A glue robot's lift axis needs a front cover against glue strings, fixed to its housing, while the slide moves behind it and the head plate in front. It rests on the noses of two end plates, each 8 mm thick and 288 mm apart, which are flat to ±28.8 mm from the middle and then taper back 10.5 mm to ±41 mm, with M3 threads at ±13.5 mm in the middle of their thickness. Counted from the flat of the noses, the slide's face and side arms run 11 mm behind, the head plate 4 mm ahead, and the upright ears that join them pass at ±42 mm; the cover travels sideways with the head, gets wiped with about 10 N, and is needed 300 times a year.

Only 15 mm lies between slide and head plate, so the cover has to be thin and still not flex. I use 1.5 mm sheet with both sides folded back by 9.5 mm, which gives the section about 1,000 mm⁴. A push of 10 N halfway between the screws then bends it 10 × 296³ / (48 × 70,000 × 1,000) = 0.08 mm. Aluminium is therefore stiff enough, and at about 0.11 kg it adds a third of what steel would to the moving head.

The face stands 2.5 mm behind the head plate, which leaves room for low button heads. The folded edges end at ±41 mm, 1 mm inside the ears, and about 1.9 mm ahead of the slide's arms, so the slots stay narrow.

At 304 mm long it covers both end plates fully. Four 3.4 mm holes take its screws. Laser cutting and two bends need no tooling, and the sheet is anodised.

CAD program (CadQuery, mm):

```python
"""Z cover."""

import math
import cadquery as cq

BOTH = (-1, 1)
CLEAR = {3: 3.4, 4: 4.5, 5: 5.5, 6: 6.6, 8: 9}
COVER_T = 1.5
Z_HALF = 41
Z_BOTTOM = 300
Z_TOP = 588
Z_END_T = 8
Z_COVER = [(213, -Z_HALF), (222.5, -30), (222.5, 30), (213, Z_HALF)]
Z_COVER_SCREW_Y = 13.5

Z_COVER_SCREW_Z = (Z_BOTTOM - Z_END_T / 2, Z_TOP + Z_END_T / 2)

# The outside of the sheet, with its front face at x = 0
outside = [(x - Z_COVER[1][0], y) for x, y in Z_COVER]
(edge_x, edge_y), (bend_x, bend_y) = outside[:2]
lean = math.atan2(bend_x - edge_x, bend_y - edge_y)

# The inside, one sheet thickness behind it
inside_edge = (edge_x - COVER_T * math.cos(lean), edge_y + COVER_T * math.sin(lean))
inside_bend = (bend_x - COVER_T, bend_y + COVER_T * math.tan(lean / 2))
inside = [
    (inside_edge[0], -inside_edge[1]),
    (inside_bend[0], -inside_bend[1]),
    inside_bend,
    inside_edge,
]

cover = (
    cq.Workplane("XY", origin=(0, 0, -Z_END_T))
    .polyline(outside + inside)
    .close()
    .extrude(Z_TOP - Z_BOTTOM + 2 * Z_END_T)
)

# Bends: the inside radius is the sheet thickness
cover = cover.edges("|Z").filter(lambda e: abs(e.Center().x + COVER_T) < 0.01).fillet(COVER_T)
cover = cover.edges("|Z").filter(lambda e: abs(e.Center().x) < 0.01).fillet(2 * COVER_T)

# Screw holes
screws = (
    cq.Workplane("YZ")
    .pushPoints([(s * Z_COVER_SCREW_Y, z - Z_BOTTOM) for s in BOTH for z in Z_COVER_SCREW_Z])
    .circle(CLEAR[3] / 2)
    .extrude(-COVER_T)
)

result = cover.cut(screws)
```
